Background: an underwater arm has aluminium tubes bonded into stainless sockets. At one end of each of the two arm tubes, three screws back up the bond, but threads cut in the thin aluminium would corrode and strip. This part gives the screws their hold.

- It sits inside a tube of 28 mm bore and 2 mm wall, reached from the open end; the screws lie 14 or 25 mm in.
- Three M4 × 8 button-head screws come radially through a Ø36 socket and the tube. They lie in one plane, 40° apart.
- A cable gland measuring 15 mm across its corners must pass through.
- If the bond lets go, the screws must hold 25 N m of twist. That is the slewing drive's peak torque, which twists the upper arm when it stands upright and the hand is caught.
- The tube floods with sea water. The part is fixed with the same epoxy as the tube.
- Two per machine, 60 a year.

The screws need a thread that sea water leaves alone, so this is a short ring turned from stainless 316.

Its outside is Ø27.7. The 0.3 mm of play in the tube takes epoxy, which holds the ring while the screws go in and keeps the two metals apart.

The bore is Ø19.5. That passes the 15 mm gland with over 2 mm all round and leaves a 4.1 mm wall, nearly six turns of M4 thread. An 8 mm screw uses about 3.9 mm of it, so no tip sticks into the cable's way. With 25 N m at a 16 mm radius, each of three screws carries about 520 N. It presses on the tube's 2 mm wall with 65 MPa, well under the 240 MPa at which 6061-T6 aluminium yields.

Nine millimetres of length leaves 2.5 mm of metal on each side of the threads. Chamfers on all edges ease the ring into the tube and spare the cable.

CAD program (CadQuery, mm):

```python
"""Tube liner."""

import cadquery as cq

LEAD_IN = 0.5  # chamfer on bores, spigots and shaft ends
LINER = dict(d=27.7, bore=19.5, length=9, turns=(-40, 0, 40))
ELBOW_SOCKET = dict(screw=4)

liner = (
    cq.Workplane("XY")
    .circle(LINER["d"] / 2)
    .circle(LINER["bore"] / 2)
    .extrude(LINER["length"])
    .edges("%CIRCLE")
    .chamfer(LEAD_IN)
)

# side holes, from the axis outwards
hole = (
    cq.Workplane("YZ", origin=(0, 0, LINER["length"] / 2))
    .circle(ELBOW_SOCKET["screw"] / 2)
    .extrude(LINER["d"])
)
for turn in LINER["turns"]:
    liner = liner.cut(hole.rotate((0, 0, 0), (0, 0, 1), turn))

result = liner
```
